A GPS antenna, 25 mm square and 16 g, has to ride above the wires of a small rover. Its seat should be 97 mm above the top of the camera housing, and a receiver board of 37 x 26 mm hangs on the same support, centred 31.5 mm above that top. The support is held on the housing's upright side. The housing is 50 mm high and its corners are rounded to 10.5 mm, so this side is flat for the middle 29 mm only; glue can fill the gap at the upper corner, so the hold can begin about 5 mm below the top. Somebody may push sideways on the antenna, 8 mm above its seat, with 5 N. The rover is light and tips easily, so weight up there counts. Ten a year, used in dry air.

The push decides the section. From the antenna's top to the glue is 110 mm, so 5 N gives 550 N mm. An acrylic tube, 8 mm outside and 4 mm inside, has a section modulus of 47 mm³ and sees 12 MPa, well below the material's strength. A solid 8 mm rod would be only 7 % stronger and a third heavier.

Acrylic tube is sold in this size, so the mast is sawn to length. It is 140 mm long: 97 mm above the housing and 43 mm beside it, which leaves plenty of side for a long run of glue. The round outside lets glue fill the corners on both sides. The lowest 9 mm are turned down to 6 mm, with a 0.6 mm edge radius.

CAD program (build123d, mm):

```python
"""Mast. It stands along z, with z = 0 at its lower end, 43 mm below the top of the camera housing."""

from build123d import *

MAST_D = 8
MAST_WALL = 2
MAST_NOSE = (6, 9, 0.6)  # its narrower lower end: across, long and edge radius
MAST_L = 140
CUT = Mode.SUBTRACT


def disc(d, z0, z1, at=(0, 0), mode=Mode.ADD):
    with Locations((*at, (z0 + z1) / 2)):
        Cylinder(d / 2, abs(z1 - z0), mode=mode)


with BuildPart() as mast:
    disc(MAST_NOSE[0], 0, MAST_NOSE[1])
    fillet(mast.edges().sort_by(Axis.Z)[0], MAST_NOSE[2])
    disc(MAST_D, MAST_NOSE[1], MAST_L)
    disc(MAST_D - 2 * MAST_WALL, 0, MAST_L, mode=CUT)

result = mast.part
```
